- First gear of a small battery toy: it takes the motor's torque to a crown gear at 3:1.
- Motor shaft: ⌀2.0, knurled. It crosses the crown gear's axis at a right angle; distances along it start at that crossing.
- The shaft ends at 2.7 mm; the crown's teeth lie between 7.2 and 8.4 mm; the motor's front boss begins at 10.6 mm.
- Crown gear: 30 teeth, module 0.5, 20 degrees. Its tips pass 2.15 mm from the shaft's axis, its roots 3.3 mm.
- 0.6 mN m at 8,000 rpm, one way; about 2 mN m stalled.
- Greased, closed box. 300,000 a year.

A ratio of 3:1 on 30 teeth leaves ten teeth, on a 5 mm pitch circle. Even stalled, the tooth force is only 2 / 2.5 = 0.8 N, so moulded acetal is enough, and it runs quietly at 8,000 rpm.

Ten standard teeth would be deeply undercut. I shift the profile outward by 0.3 module. That also leaves 1.05 mm of wall between root and bore. The shift makes the tips narrow, so I cut them to 0.9 module; the land is then 0.2 mm wide. The outside diameter is 6.2 mm, 0.2 mm clear of the crown's roots.

The bore is a straight 1.95 mm, a press fit on the knurl. The pinion is 3.6 mm long. It covers the crown's teeth with 0.6 mm over at the inner end and 1.8 mm at the outer, and stays about 0.4 mm off the motor's boss. The gate is on an end face, clear of the teeth.

CAD program (build123d, mm):

```python
"""Motor pinion. z = 0 is its motor end, 10.2 mm from the crossing with the crown gear's axis; +z points toward that crossing."""

import math
from build123d import *

DRAFT = 0.6
PRESS_D = 1.95


def toward(start, length, angle):
    return start[0] + length * math.cos(math.radians(angle)), start[1] + length * math.sin(math.radians(angle))


MODULE, PRESSURE_ANGLE, BACKLASH, SHIFT = 0.5, 20, 0.05, 0.3
PINION_TEETH = 10
PINION_LONG = 3.6


def post(place, d, start, end, draft=DRAFT):
    """A round boss that tapers from start to end; a hole, if it is subtracted."""
    taper = abs(end - start) * math.tan(math.radians(draft))
    plane = Plane((*place, start), (1, 0, 0), (0, 0, 1 if end > start else -1))
    return Solid.make_cone(d / 2, d / 2 - taper, abs(end - start), plane) if draft else Solid.make_cylinder(d / 2, abs(end - start), plane)


def toothed(count, shift, less=0):
    """Involute spur teeth, all round smaller by less; the first points along x."""
    pitch, angle = MODULE * count / 2, math.radians(PRESSURE_ANGLE)
    base, root, tip = pitch * math.cos(angle), pitch + MODULE * (shift - 1.25) - less, pitch + MODULE * (shift + (0.9 if count == PINION_TEETH else 1)) - less
    involute = lambda a: math.tan(a) - a
    thick = MODULE * (math.pi / 2 + 2 * shift * math.tan(angle)) - BACKLASH - 2.3 * less
    half = lambda r: math.degrees(thick / (2 * pitch) + involute(angle) - involute(math.acos(min(base / r, 1))))
    foot = max(base, root)
    edges = []
    for k in range(count):
        at = lambda r, side, k=k: toward((0, 0), r, 360 * k / count + side * half(r))
        edges += [Edge.make_three_point_arc(*(at(r, side) for r in (foot, (foot + tip) / 2, tip))) for side in (-1, 1)]
        edges += [Edge.make_line(at(tip, -1), at(tip, 1)), Edge.make_line(at(root, 1), at(root, -1, k + 1))]
        edges += [Edge.make_line(at(root, side), at(foot, side)) for side in (-1, 1) if foot > root]
    return Wire(edges)


def teeth(count, shift, start, end, draft=0):
    if not draft:
        return Solid.extrude(Face(toothed(count, shift)).moved(Pos(Z=start)), (0, 0, end - start))
    taper = (end - start) * math.tan(math.radians(draft))
    return Solid.make_loft([toothed(count, shift, taper * share).moved(Pos(Z=z)) for share, z in ((-0.25, start), (0.75, end))], ruled=True)


with BuildPart() as part:
    add(teeth(PINION_TEETH, SHIFT, 0, PINION_LONG))
    add(post((0, 0), PRESS_D, 0, PINION_LONG, 0), mode=Mode.SUBTRACT)

result = part.part
```
